To turn its arm, a robot's turret walks round a fixed gear of 48 teeth, module 2.5, with a pressure angle of 20 degrees. This pinion does the walking, at a centre distance of 81.25 mm. It sits on a gearmotor's 22 mm shaft with a 6 x 6 x 45 mm key; measured down from the motor's mounting face, the shaft runs from a shoulder at 10 mm to its end at 60 mm, the key lies from 13 to 58 mm and the gear's teeth lie from 34 to 58 mm. Motor and pinion go in together from above, through a 50 mm hole in the turret's plate. The turret needs 250 N m, with peaks of 400 N m. The space is greased and closed, and 40 a year are required.

The centre distance leaves 2 x 81.25/2.5 - 48 = 17 teeth, about the fewest that a 20 degree tooth takes without undercut. The tip diameter is 47.5 mm, so the pinion passes the 50 mm hole on its motor.

At peak the tooth force is 400/0.06 = 6.7 kN. Over the gear's 24 mm face, that bends the tooth at about 370 MPa. Tempered 42CrMo4 takes it; plain C45 yields at about 300 to 370 MPa in this size and would have nothing left. The pinion's teeth are 28 mm wide and overlap the gear by 2 mm at each end, so height errors cost no contact.

It is turned from bar and hobbed. The 35 mm hub is smaller than the tooth root, which lets the hob run out. The hub brings the length to 50 mm, enough to cover the whole key. An M4 set screw opposite the key stops it sliding. About 4 mm of steel remain between keyway and tooth root.

CAD program (build123d, mm):

```python
"""Slew pinion. z = 0 is the hub's end, 10 mm below the motor's mounting face, and z runs down the shaft."""

from math import acos, cos, degrees, pi, radians, sin, tan
from build123d import *

LEFT = (-1, 0, 0)
UP = (0, 0, 1)
SIDES = (-1, 1)
CUT = Mode.SUBTRACT


def polar(radius, angle, centre=(0, 0)):
    return centre[0] + radius * cos(radians(angle)), centre[1] + radius * sin(radians(angle))


def axes(origin, z_dir, x_dir=None):
    return Plane(origin=origin, x_dir=x_dir, z_dir=z_dir).location


KEYS = {10: (3, 3, 1.8), 20: (6, 6, 3.5), 22: (6, 6, 3.5), 30: (8, 7, 4)}  # DIN 6885: shaft, then width, height, depth in the shaft
SLEW_MODULE = 2.5
SLEW_PINION = 17
SLEW_SHAFT = 22
PINION_W = 28
PINION_L = 50


def level_at(z):
    return Plane.XY.offset(z)


def block(x0, x1, y0, y1, z0, z1, mode=Mode.ADD):
    with Locations((x0, y0, z0)):
        Box(x1 - x0, y1 - y0, z1 - z0, align=Align.MIN, mode=mode)


def rod(diameter, start, along, length, mode=Mode.ADD):
    with Locations(axes(start, along)):
        Cylinder(diameter / 2, length, align=(Align.CENTER, Align.CENTER, Align.MIN), mode=mode)


def turned(*corners, mode=Mode.ADD):
    """A section of (diameter, z) revolved about z; a corner's third number is its chamfer."""
    points, section = [Vector(c[0] / 2, c[1]) for c in corners], []
    for k, (corner, here) in enumerate(zip(corners, points)):
        beside = (points[k - 1], points[(k + 1) % len(points)])
        section += [here + (p - here).normalized() * corner[2] for p in beside] if len(corner) == 3 else [here]
    with BuildSketch(Plane.XZ, mode=Mode.PRIVATE) as shape:
        Polygon(*section, align=None)
    revolve(shape.sketch, Axis.Z, mode=mode)


def keyway_top(shaft):
    _, height, depth = KEYS[shaft]
    return shaft / 2 + height - depth + 0.3


def keyway(shaft, z0, z1, angles=(0,)):
    for angle in angles:
        with Locations(Rot(0, 0, angle)):
            block(0, keyway_top(shaft), -KEYS[shaft][0] / 2, KEYS[shaft][0] / 2, z0, z1, CUT)


BACKLASH = 0.06  # of the module, off each gear


def gear_teeth(module, teeth, z0, z1):
    """Cuts 20 degree involute gaps into a blank, leaving a tooth on +x."""
    pitch = module * teeth / 2
    base, root, tip = pitch * cos(radians(20)), pitch - 1.25 * module, pitch + 1.1 * module

    def flank(radius, side):
        pressure = acos(min(base / radius, 1))
        half_tooth = (pi / 2 - BACKLASH) / teeth + tan(radians(20)) - radians(20) - tan(pressure) + pressure
        return polar(radius, 180 / teeth + side * (180 / teeth - degrees(half_tooth)))

    with BuildSketch(mode=Mode.PRIVATE) as gap:
        with BuildLine():
            for s in SIDES:
                ThreePointArc(flank(max(base, root), s), flank(pitch, s), flank(tip, s))
                if base > root:
                    Line(flank(root, s), flank(base, s))
            Line(flank(root, -1), flank(root, 1))
            Polyline(flank(tip, -1), polar(tip + module, 180 / teeth), flank(tip, 1))
        make_face()
    with BuildSketch(level_at(z0), mode=Mode.PRIVATE) as gaps:
        with PolarLocations(0, teeth):
            add(gap.sketch)
    extrude(gaps.sketch, amount=z1 - z0, dir=UP, mode=CUT)


tip, hub = SLEW_MODULE * (SLEW_PINION + 2), PINION_L - PINION_W
with BuildPart() as part:
    turned((SLEW_SHAFT, 0, 0.5), (35, 0, 0.5), (35, hub), (tip, hub, 0.5), (tip, PINION_L, 0.5), (SLEW_SHAFT, PINION_L, 0.5))
    gear_teeth(SLEW_MODULE, SLEW_PINION, hub, PINION_L)
    keyway(SLEW_SHAFT, 0, PINION_L)
    rod(4, (0, 0, hub / 2), LEFT, 18, CUT)

result = part.part
```
